- Upper guard and deck of a palm-sized four-rotor toy; 150,000 a year.
- Datum: craft centre, z = 0 at the joint with the frame.
- Rotors at (±32.5, ±34.5): sweep 52 mm, blade tops z 0.6, hubs z 1.8. Keep a palm off; let air through.
- Frame guards: rounded hexagons, flats facing ±x, 30.2 mm axis to inner flat, corners R14.5, rim 2.6 mm.
- Frame screw seats, z −1.2, pockets 2.4 x 0.7 mm: (±25.2, 0), and 31.5 mm from the (−,−) rotor at 136, 196, 256, 316°, mirrored. Screws 1.2 mm, tips z 1.2.
- Emitters in the joint, flange 3.8 mm: (±39.2, 0), (0, ±51). Frame walls across the wire ways, 8 mm behind them, keep their back light in: continue these above the joint.
- Lamp plates in the body walls, 7.2 mm wide, to z 5.2: 31 mm from that rotor at 51°, mirrored.
- Dome: inner radius 15.85; hooks at x ±13.6, 3 mm wide, barbs 4.3 mm under its foot; takes 20 N.
- Through the deck: receivers (±7.4, 0), 31 mm aerial to park.
- Foam backing: (0, 5.9), z 2.15. Board backing: (±2.6, −12.2), z −0.9.

The cage must stop a palm and still pass the rotors' air. I mould it in ABS with 0.9 mm walls, and everything draws vertically, so the tool needs no slides.

Each grille is a honeycomb of 14.9 mm pitch with ribs 1.0 mm wide and 1.5 mm deep. Without the emblem on the left pair, it blocks 1 − (13.9/14.9)² = 13 % of the area. Its underside is at z 5.3, which leaves 4.7 mm over the blades and 3.5 mm over the hubs. Its legs bend down to the rim, except where the deck's skirt cuts them short.

The deck stands higher, at z 7.9. Two half-moon windows let receivers and aerial through. Beside them are a catch for each hook, with 0.15 mm of play so that the barb always snaps in, and four lugs that take a side push on the dome. Three pegs hold the woven aerial.

Posts hang from the deck to back the foam and the board. The 18 bosses end in tapered spigots, 2.3 mm across, that locate the rim before the screws pull it down.

The part in CadQuery (millimetres):

```python
"""Cage. Upper half of the rim, four grilles and the deck. Here z = 0 lies 30.8 mm (SEAM) under the joint with the frame."""

import math
import cadquery as cq

WALL = 0.9
DRAFT = 0.6
PLAY = 0.1
ROTOR_X, ROTOR_Y = 32.5, 34.5
LOBE, LOBE_CORNER = 30.2, 14.5  # inside of a guard: centre to flat, corner radius
RIM_WIDTH, RIM_EDGE, RIM_DRAFT = 2.6, 2.0, 4
SEAM = 30.8
RIM_TOP = 33.7
END_NOTCH, SIDE_NOTCH = 12, 5.5  # radii between neighbouring lobes
OPEN_FROM, OPEN_TO = 112, 322  # between these bearings the rim is a channel, open toward the rotor
SPINE_END, WEB_END, WEB_ROOM = 51.5, 39.5, 2.6  # wire ways to the emitters
BAFFLE_BEHIND = 8.0
CELL = 14.9  # across the flats of a honeycomb cell
CELL_SIDE = CELL / math.sqrt(3)
RIB, RIB_TOP, RIB_EDGE = 1.0, 37.6, 0.3
RIB_LOW = RIB_TOP - 1.5
LEG_BEND, LEG_END, LEG_INSIDE = 25.0, 31.5, 29.0  # along a leg, from the rotor's axis
LEG_RADIUS, LEG_KNEE, LEG_FOOT = 8.5, 1.2, RIM_TOP - WALL
DECK, DECK_CORNER, DECK_LOW, DECK_TOP, DECK_EDGE = 22.8, 12, 36.4, 38.7, 0.9
DECK_HOLE, DECK_BAR = 13.6, 7.0
LUG_HEIGHT, LUG_SWEEP = 1.2, 24  # four lugs inside the dome's rim take a push from the side
PEG_HEIGHT, PEGS = 5.5, [(2.3, 4.0, 1.2), (0, 0, 3.0), (2.3, -4.0, 1.2)]  # place and size; the aerial is woven between them, high above the motors' leads
DOME_R = 17.0
DOME_WALL = 1.15
HOOK_X = 13.6
HOOK_WIDTH = 3.0
HOOK_REACH = 4.3
HOOK_PLAY = 0.15
SHORT_SCREW = 4
PILOT = 1.0
BOSS = 3.0
RIM_BOSS_FACE = 29.6
RIM_SCREW_SEAT = 28.0
SPIGOT, SPIGOT_HEIGHT, SPIGOT_TAPER = 2.3, 0.6, 10  # each boss of the cage enters its seat in the frame
WEB_SCREW_X = 25.2  # a screw in each side web closes the body
RIM_BOSS_OUT = 30.2  # from the rotor's axis, square to the guard's flat
RIM_BOSS_LEGS = [(150, -1), (210, -1), (270, -1), (330, -1)]  # corner and side of the leg above each boss
PLATE_FROM = 1.2
PLATE_TO = 8.4
PLATE_TOP = 36.0
BOARD_LOW = 29.0
BOARD_THICK = 0.8
BOARD_TOP = BOARD_LOW + BOARD_THICK
REST, BOARD_RESTS = 1.5, [(-2.6, -12.2), (2.6, -12.2)]  # posts above the board take the push of the battery's plug
BAROMETER_AT, BAROMETER, BAROMETER_FOAM = (0, 5.9), (2.5, 2.0, 0.95), (4.0, 4.0, 3.0)
FOAM_POST, FOAM_SQUEEZE = 4.8, 0.8
FOAM_FACE = BOARD_TOP + BAROMETER[2] + BAROMETER_FOAM[2] - FOAM_SQUEEZE
EMITTER_FLANGE = (3.8, 1.0)
WINDOW = 3.1
EMITTERS = [(0, -SPINE_END + 0.5, 270), (WEB_END - 0.3, 0, 0), (0, SPINE_END - 0.5, 90), (-WEB_END + 0.3, 0, 180)]
ROTOR = (-ROTOR_X, -ROTOR_Y, 0)
FLAT = -30  # x along the guard's flat that faces the body, y square to it
WEB_SCREWS = [(side * WEB_SCREW_X, 0) for side in (-1, 1)]


def polar(radius, bearing):
    return radius * math.cos(math.radians(bearing)), radius * math.sin(math.radians(bearing))


def turn(shape, bearing):
    return shape.rotate((0, 0, 0), (0, 0, 1), bearing)


def four(shape):
    """A front left feature and its mirror images in the other three quarters."""
    return shape.mirror("YZ", union=True).mirror("XZ", union=True)


def prism(outline, start, end, taper=DRAFT, edge=0):
    """An outline at height start, drawn to height end; it narrows by taper, and its upper edge is rounded."""
    body = cq.Workplane().placeSketch(outline).extrude(end - start, taper=taper).translate((0, 0, start))
    return body.faces(">Z").edges().fillet(edge) if edge else body


def post(diameter, start, end, taper=DRAFT, at=(0, 0)):
    """A round prism from height start to height end; it narrows by taper."""
    height = abs(end - start)
    far = diameter / 2 - height * math.tan(math.radians(taper))
    (low, low_radius), (_, high_radius) = sorted([(start, diameter / 2), (end, far)])
    return cq.Workplane(obj=cq.Solid.makeCone(low_radius, high_radius, height, cq.Vector(at[0], at[1], low)))


def box(x0, x1, y0, y1):
    return cq.Sketch().polygon([(x0, y0), (x1, y0), (x1, y1), (x0, y1), (x0, y0)])


def hexagon(flat, corner=0):
    points = [polar(flat / math.cos(math.radians(30)), 30 + 60 * k) for k in range(6)]
    sketch = cq.Sketch().polygon([*points, points[0]])
    return sketch.vertices().fillet(corner) if corner else sketch


def sector(start, end, radius=60):
    return cq.Sketch().polygon([(0, 0), *[polar(radius, start + (end - start) * k / 4) for k in range(5)], (0, 0)])


def lobe(grow=0):
    return hexagon(LOBE + grow, LOBE_CORNER + grow)


def rim_outline(height, inset=0):
    """Four lobes, with a round notch between each two neighbours."""
    corner = LOBE_CORNER + RIM_WIDTH
    core = (LOBE - LOBE_CORNER) / math.cos(math.radians(30))
    # the last corner of a lobe runs into the end notch at this bearing
    meet = 180 - math.degrees(math.acos((ROTOR_X - LOBE + LOBE_CORNER) / (corner + END_NOTCH)))
    end_notch = ROTOR_Y + core / 2 + (corner + END_NOTCH) * math.sin(math.radians(meet))
    notch = ROTOR_X + 2 * (LOBE + RIM_WIDTH + SIDE_NOTCH) - ROTOR_Y * math.sqrt(3)

    def round_corner(x, y, start, end):
        return cq.Edge.makeCircle(corner - inset, cq.Vector(x, y, height), cq.Vector(0, 0, 1), start, end)

    def round_notch(x, y, radius, *bearings):
        points = [polar(radius + inset, bearing) for bearing in bearings]
        return cq.Edge.makeThreePointArc(*[cq.Vector(x + dx, y + dy, height) for dx, dy in points])

    # centre, start and end of each corner of a lobe
    quarter = []
    for bearing, start, end in [(-30, -60, 0), (30, 0, 60), (90, 60, 120), (150, 120, meet)]:
        x, y = polar(core, bearing)
        quarter.append((ROTOR_X + x, ROTOR_Y + y, start, end))
    mirrored = [(-x, y, 180 - end, 180 - start) for x, y, start, end in reversed(quarter)]

    arcs = []
    for way, half_turn in [(1, 0), (-1, 180)]:
        arcs += [round_corner(way * x, way * y, start + half_turn, end + half_turn) for x, y, start, end in quarter]
        arcs.append(round_notch(0, way * end_notch, END_NOTCH, meet + 180 + half_turn, 270 + half_turn, 360 - meet + half_turn))
        arcs += [round_corner(way * x, way * y, start + half_turn, end + half_turn) for x, y, start, end in mirrored]
        arcs.append(round_notch(-way * notch, 0, SIDE_NOTCH, 60 + half_turn, half_turn, -60 + half_turn))

    edges = []
    for arc, following in zip(arcs, arcs[1:] + arcs[:1]):
        edges.append(arc)
        here, there = arc.endPoint(), following.startPoint()
        if (there - here).Length > 1e-4:
            edges.append(cq.Edge.makeLine(here, there))
    return cq.Wire.assembleEdges(edges)


def rim():
    inset = (RIM_TOP - SEAM) * math.tan(math.radians(RIM_DRAFT))
    body = cq.Solid.makeLoft([rim_outline(SEAM), rim_outline(RIM_TOP, inset)], True)
    return cq.Workplane(obj=body).faces(">Z").edges().fillet(RIM_EDGE)


def opening(end):
    """The air way of a guard, from the seam to height end."""
    return prism(lobe(), SEAM, end).translate(ROTOR)


def rim_channel(end):
    """The hollow of the rim's outer sides, from the seam to height end."""
    middle = (OPEN_FROM + OPEN_TO) / 2
    sides = prism(sector(OPEN_FROM, middle + 20), SEAM, end).union(prism(sector(middle - 20, OPEN_TO), SEAM, end))
    return prism(lobe(RIM_WIDTH - WALL), SEAM, end, RIM_DRAFT, RIM_EDGE - WALL).intersect(sides).translate(ROTOR)


def body_room(end):
    """The hollow between the four guards, with the wire ways to the emitters."""
    zone = (
        prism(box(-LOBE, LOBE, -LOBE, LOBE), SEAM, end)
        .union(prism(box(-WEB_END, WEB_END, -WEB_ROOM, WEB_ROOM), SEAM, end))
        .union(prism(box(-WEB_ROOM, WEB_ROOM, -SPINE_END, SPINE_END), SEAM, end))
    )
    # the guards' walls grow thicker toward the top
    grow = WALL + (DECK_TOP - SEAM) * math.tan(math.radians(DRAFT))
    return zone.cut(four(prism(lobe(grow), DECK_TOP, SEAM).translate(ROTOR)))


def at_emitters(shape):
    places = [cq.Location((x, y, 0), (0, 0, bearing)) for x, y, bearing in EMITTERS]
    return cq.Workplane(obj=cq.Compound.makeCompound([shape.val().moved(place) for place in places]))


def baffles(start):
    """From height start to the seam."""
    return at_emitters(prism(box(-BAFFLE_BEHIND - 0.5, -BAFFLE_BEHIND + 0.5, -WEB_ROOM, WEB_ROOM), start, SEAM))


def emitter_seats():
    behind = -EMITTER_FLANGE[1] - PLAY
    flange = EMITTER_FLANGE[0] / 2 + PLAY / 2
    seat = (
        cq.Workplane(origin=(0, 0, SEAM))
        .polyline([(behind, 0), (behind, flange), (PLAY, flange), (PLAY, WINDOW / 2), (8, WINDOW / 2), (8, 0)])
        .close()
        .revolve(360, (0, 0, 0), (1, 0, 0))
    )
    return at_emitters(seat)


def rim_bosses():
    """Where the rim's screws stand, from the rotor's axis; x points out, square to the flat."""
    along = (RIM_BOSS_OUT - CELL / 4) / math.cos(math.radians(30))
    return [
        cq.Location((0, 0, 0), (0, 0, corner)) * cq.Location((along, side * CELL / 2, 0), (0, 0, side * 30))
        for corner, side in RIM_BOSS_LEGS
    ]


def at_rim_screws(shape):
    copies = [shape.val().moved(cq.Location(ROTOR) * place) for place in rim_bosses()]
    return four(cq.Workplane(obj=cq.Compound.makeCompound(copies)))


def at_cage_screws(shape):
    copies = at_rim_screws(shape)
    for x, y in WEB_SCREWS:
        copies = copies.union(shape.translate((x, y, 0)))
    return copies


def plate_notch(end):
    notch = prism(box(PLATE_FROM - 2 * PLAY, PLATE_TO + 2 * PLAY, LOBE - 0.5, LOBE + WALL + 0.5), SEAM, end)
    return turn(notch, FLAT).translate(ROTOR)


def vault(top, radius, end, knee):
    """The swell of a grille: flat in the middle, and bending down toward each of the six corners."""
    drop = radius - math.sqrt(radius**2 - (end - LEG_BEND) ** 2)
    half = math.asin((end - LEG_BEND) / radius) / 2
    bend_x, bend_z = LEG_BEND + radius * math.sin(half), top - radius + radius * math.cos(half)
    slab = (
        cq.Workplane("XZ")
        .moveTo(-end, LEG_FOOT)
        .lineTo(-end, top - drop)
        .threePointArc((-bend_x, bend_z), (-LEG_BEND, top))
        .lineTo(LEG_BEND, top)
        .threePointArc((bend_x, bend_z), (end, top - drop))
        .lineTo(end, LEG_FOOT)
        .close()
        .extrude(2 * end, both=True)
        .edges("|Y")
        .filter(lambda e: abs(e.Center().x) > end - 0.01 and e.Center().z > RIM_TOP)
        .fillet(knee)
    )
    return turn(slab, 30).intersect(turn(slab, 90)).intersect(turn(slab, 150))


def under_grille():
    return vault(RIB_LOW, LEG_RADIUS - (RIB_TOP - RIB_LOW), LEG_INSIDE, LEG_KNEE / 2)


def grille(emblem):
    """Seven cells and twelve legs; on the left side the middle cell carries a cross and a filled triangle."""
    low, high = SEAM - 1, RIB_TOP + 1
    near, far = (CELL - RIB) / 2, (CELL + RIB) / 2  # the two sides of a leg
    root = 2.5 * CELL_SIDE + RIB / (2 * math.sqrt(3))
    tip = LEG_END + CELL_SIDE / 2
    sixth = [
        (root, -far), (tip, -far), (tip, -near), (root, -near),
        (2 * CELL_SIDE + RIB / math.sqrt(3), 0),
        (root, near), (tip, near), (tip, far), (root, far),
    ]
    outline = [
        polar(math.hypot(x, y), bearing + math.degrees(math.atan2(y, x)))
        for bearing in range(30, 390, 60)
        for x, y in sixth
    ]
    ribs = cq.Workplane(origin=(0, 0, low)).polyline(outline).close().extrude(high - low)

    cell = prism(hexagon(near), low, high, 0)
    for k in range(6):
        x, y = polar(CELL, 60 * k)
        ribs = ribs.cut(cell.translate((x, y, 0)))
    if emblem:
        bar = cq.Workplane(origin=(0, 0, low)).rect(2 * CELL_SIDE, RIB).extrude(high - low)
        triangle = (
            cq.Workplane(origin=(0, 0, low))
            .polyline([(0, 0), polar(CELL_SIDE, -30), polar(CELL_SIDE, 30)])
            .close()
            .extrude(high - low)
        )
        cell = cell.cut(turn(bar, 30).union(turn(bar, -30)).union(triangle))
    ribs = ribs.cut(cell)

    return (
        ribs.edges("|Z")
        .filter(lambda e: math.hypot(e.Center().x, e.Center().y) < LEG_BEND)
        .fillet(RIB / 2)
        .intersect(vault(RIB_TOP, LEG_RADIUS, LEG_END, LEG_KNEE))
        .edges()
        .filter(lambda e: abs(e.Center().z - RIB_TOP) < 0.001 and e.Length() > RIB + 0.01)
        .fillet(RIB_EDGE)
        .cut(under_grille())
    )


def deck_outline(grow=0):
    return hexagon(DECK + grow, DECK_CORNER + grow)


def dome_lugs():
    inside = DOME_R - DOME_WALL - PLAY
    lug = (
        cq.Workplane("XZ", origin=(0, 0, DECK_TOP))
        .polyline([(inside - 1.2, 0), (inside, 0), (inside - 0.05, LUG_HEIGHT - 0.4), (inside - 0.3, LUG_HEIGHT), (inside - 1.1, LUG_HEIGHT)])
        .close()
        .revolve(LUG_SWEEP, (0, 0, 0), (0, 1, 0))
    )
    return four(turn(lug, 45 - LUG_SWEEP / 2))


def foam_post(inset=0):
    """It hangs from the deck and presses the barometer's foam. With inset, its hollow."""
    return post(FOAM_POST - 2 * inset, DECK_TOP, FOAM_FACE + inset, at=BAROMETER_AT)


roof = DECK_TOP - WALL
under_deck = prism(deck_outline(-WALL - PLAY), SEAM, roof)
part = (
    rim()
    .union(prism(deck_outline(), RIM_TOP - WALL / 2, DECK_TOP, 1, DECK_EDGE))
    .cut(four(opening(DECK_LOW)))
    .cut(four(opening(roof).intersect(under_deck)))
    .cut(four(rim_channel(RIM_TOP - WALL)))
    .cut(body_room(RIM_TOP - WALL).cut(baffles(RIM_TOP)))
    .cut(body_room(roof).intersect(under_deck))
    .cut(four(plate_notch(PLATE_TOP + 2 * PLAY)))
    .cut(emitter_seats())
)

# two half-moon windows under the dome, and a catch for each of its hooks
hook_slots = (
    cq.Workplane(origin=(0, 0, roof))
    .pushPoints([(side * (HOOK_X + PLAY / 2 - 0.9), 0) for side in (1, -1)])
    .rect(1.8, HOOK_WIDTH + 2 * PLAY)
    .extrude(WALL)
)
windows = (
    cq.Workplane(origin=(0, 0, roof))
    .circle(DECK_HOLE)
    .extrude(WALL)
    .cut(cq.Workplane(origin=(0, 0, roof)).rect(DECK_BAR, 2 * DOME_R).extrude(WALL))
    .union(hook_slots)
)
catch = prism(box(HOOK_X + PLAY / 2, HOOK_X + PLAY / 2 + 1.3, -HOOK_WIDTH / 2, HOOK_WIDTH / 2), roof, DECK_TOP - HOOK_REACH + HOOK_PLAY, 0)
part = (
    part.cut(windows)
    .union(catch.mirror("YZ", union=True))
    .union(dome_lugs())
    .union(foam_post())
    .cut(foam_post(WALL))
)
for x, y, size in PEGS:
    part = part.union(post(size, DECK_TOP, DECK_TOP + PEG_HEIGHT, 1, (x, y)))
for at in BOARD_RESTS:
    part = part.union(post(REST + PLAY, roof, BOARD_TOP + PLAY, at=at))

boss = post(BOSS, RIM_TOP - WALL / 2, RIM_BOSS_FACE)
part = part.union(at_rim_screws(boss.union(prism(box(0, BOSS / 2 + 0.4, -WALL, WALL), RIM_TOP - WALL, SEAM))))
for x, y in WEB_SCREWS:
    part = part.union(boss.translate((x, y, 0)))
part = part.union(at_cage_screws(post(SPIGOT, RIM_BOSS_FACE, RIM_BOSS_FACE - SPIGOT_HEIGHT, SPIGOT_TAPER)))

# the leg that would run under the deck ends at its skirt
skirt = prism(deck_outline(-WALL / 2), SEAM, DECK_TOP, 0)
left = grille(True).translate(ROTOR).cut(skirt)
right = grille(False).translate(ROTOR).cut(skirt).mirror("YZ")
part = part.union(left.union(right).mirror("XZ", union=True))
part = part.cut(at_cage_screws(post(PILOT, RIM_BOSS_FACE - SPIGOT_HEIGHT, RIM_SCREW_SEAT + SHORT_SCREW + 0.5)))

result = part
```
